The foam seal under a vacuum lifting plate is changed on site by hand. One of these at the middle of each side holds its frame. Take x outward from the plate's centre, and z = 0 at the free edges of the plate's ribs, with the deck above.
- It runs between two ribs 18.4 mm apart, under a deck at z = 5.5.
- The frame's inner edge is at x = 177 and its underside at z = 3.5; the foam below it is notched here. The channel's wall face is at x = 176, notched for this part.
- Pushing the frame up must move the part aside; it then springs back under the frame.
- Spring on z = 0: 5 mm outside, 4 mm inside, from x = 137.8, 13.2 mm long at rest, 3.3 to 7.5 N.
- A cover below, its upper face at z = 0, leaves a window 15.5 mm wide, from x = 146 to 164, and ends at x = 169.5.
- Thumb operated, 5 mm of travel; nothing below z = -5.
- Stone dust. 12,000 a year.

Acetal runs dry against nylon ribs, and the small forces allow thin walls: the block is cored out to 1.8 mm from its hidden side. It is 18 mm wide and 5.3 mm high, 0.2 mm clear of ribs and deck.

The tongue's tip reaches x = 179.5, 2.5 mm under the frame, with 0.3 mm of height to spare. Its 45° ramp begins at x = 175.7, just behind the wall's face, so the frame's edge always lands on the slope and never on a square front. Five millimetres of travel pull the tip 1.5 mm inside the wall.

A thumb piece 13 mm long fills the 18 mm window except for that travel, so the window's ends are the stops. It is 4.5 mm deep and dished by 1.2 mm for grip. A 3.8 mm spigot, 7 mm long, keeps the spring straight and stops 1.2 mm short of its seat at full travel. The moulding is gated at the spigot's tip.

CAD program (CadQuery, mm):

```python
"""Lock slider. The origin lies in the middle of the back face, on the spring's axis."""

import cadquery as cq

DRAFT = 1  # moulded walls
GUIDE_DRAFT = 0.6  # moulded faces that guide or seat
PLAY = 0.2  # a side, between moulded pieces
LEAD_IN = 0.4
DECK_TOP = 14.3
DECK_WALL = 3.8
DECK_UNDER = DECK_TOP - DECK_WALL
PITCH = 21  # of the plate's ribs
SEAL_SIZE, SEAL_BAR, SEAL_FRAME = 400, 23, 2
SEAL_PLAY = 1  # a side, at the channel's floor, for the scatter of shrinkage
RIB_EDGE = 5  # height of the ribs' free edges, this part's z = 0, above the plate's lower rim
RIB = 2.6
CHANNEL_IN = SEAL_SIZE - 2 * (SEAL_BAR + SEAL_PLAY)
CHANNEL_WALL = 2.5
RIB_FIELD = CHANNEL_IN - 2 * CHANNEL_WALL
LOCK_REACH = 3.5
SLIDER_BACK, SLIDER_WALL, CORE_R = 151, 1.8, 0.8
SLIDER_FRONT = RIB_FIELD / 2
SLIDER_WIDTH = PITCH - RIB - 2 * PLAY
SLIDER_HEIGHT = DECK_UNDER - RIB_EDGE - PLAY
TONGUE_WIDTH, TONGUE_LAND, TONGUE_HEEL, TONGUE_PLAY = 16, 0.5, 0.8, 0.3  # the tongue closes 2.5 under the working seal's frame
TONGUE_TOP = DECK_UNDER - SEAL_FRAME - TONGUE_PLAY - RIB_EDGE
TONGUE_RAMP = LOCK_REACH + TONGUE_PLAY  # rise and run of the 45 degree lead-in, which starts behind the channel's wall
TONGUE_BOTTOM = TONGUE_TOP - TONGUE_LAND - TONGUE_RAMP
TONGUE_TIP = CHANNEL_IN / 2 + LOCK_REACH - SLIDER_BACK
THUMB_LENGTH, THUMB_WIDTH, THUMB_HEIGHT, THUMB_R = 13, 15, 4.5, 1.5
THUMB_DISH_R, THUMB_DISH = 9, 1.2
SPIGOT_D, SPIGOT_LENGTH = 3.8, 7


def drafted(outline, x, wide_z, narrow_z, angle):
    """A sketch centred on x at the height wide_z, extruded to narrow_z with its draft."""
    return cq.Workplane("XY", origin=(x, 0, wide_z)).placeSketch(outline).extrude(narrow_z - wide_z, taper=angle)


def oblong(length, width, radius):
    return cq.Sketch().rect(length, width).vertices().fillet(radius).reset()


length, heel = SLIDER_FRONT - SLIDER_BACK, TONGUE_TIP - TONGUE_RAMP - TONGUE_HEEL
body = (
    cq.Workplane("XY", origin=(length / 2, 0, 0))
    .rect(length, SLIDER_WIDTH)
    .extrude(SLIDER_HEIGHT, taper=GUIDE_DRAFT)
)
tongue = (
    cq.Workplane("XZ")
    .polyline([
        (length - 1, 0), (heel, 0), (heel, TONGUE_BOTTOM), (TONGUE_TIP - TONGUE_RAMP, TONGUE_BOTTOM), (TONGUE_TIP, TONGUE_TOP - TONGUE_LAND),
        (TONGUE_TIP, TONGUE_TOP), (length - 1, TONGUE_TOP),
    ])
    .close()
    .extrude(TONGUE_WIDTH / 2, both=True)
)
thumb = drafted(oblong(THUMB_LENGTH, THUMB_WIDTH, THUMB_R), THUMB_LENGTH / 2, 0, -THUMB_HEIGHT, GUIDE_DRAFT)
dish = (
    cq.Workplane("XZ")
    .center(THUMB_LENGTH / 2, THUMB_DISH - THUMB_HEIGHT - THUMB_DISH_R)
    .circle(THUMB_DISH_R)
    .extrude(SLIDER_WIDTH / 2, both=True)
)
spigot = (
    cq.Workplane("YZ", origin=(SLIDER_WALL / 2, 0, 0))
    .circle(SPIGOT_D / 2)
    .extrude(-SPIGOT_LENGTH - SLIDER_WALL / 2)
    .faces("<X")
    .edges()
    .chamfer(LEAD_IN)
)
slider = body.union(tongue).union(thumb).cut(dish).union(spigot)

# Cored out from the hidden side
walls = 2 * SLIDER_WALL
slider = slider.cut(
    drafted(oblong(length - walls, SLIDER_WIDTH - walls, CORE_R), length / 2, SLIDER_HEIGHT, SLIDER_WALL, DRAFT)
).cut(
    drafted(oblong(THUMB_LENGTH - walls - 2 * PLAY, THUMB_WIDTH - walls, CORE_R), THUMB_LENGTH / 2, SLIDER_WALL, SLIDER_WALL + THUMB_DISH - THUMB_HEIGHT, DRAFT)
)

result = slider
```
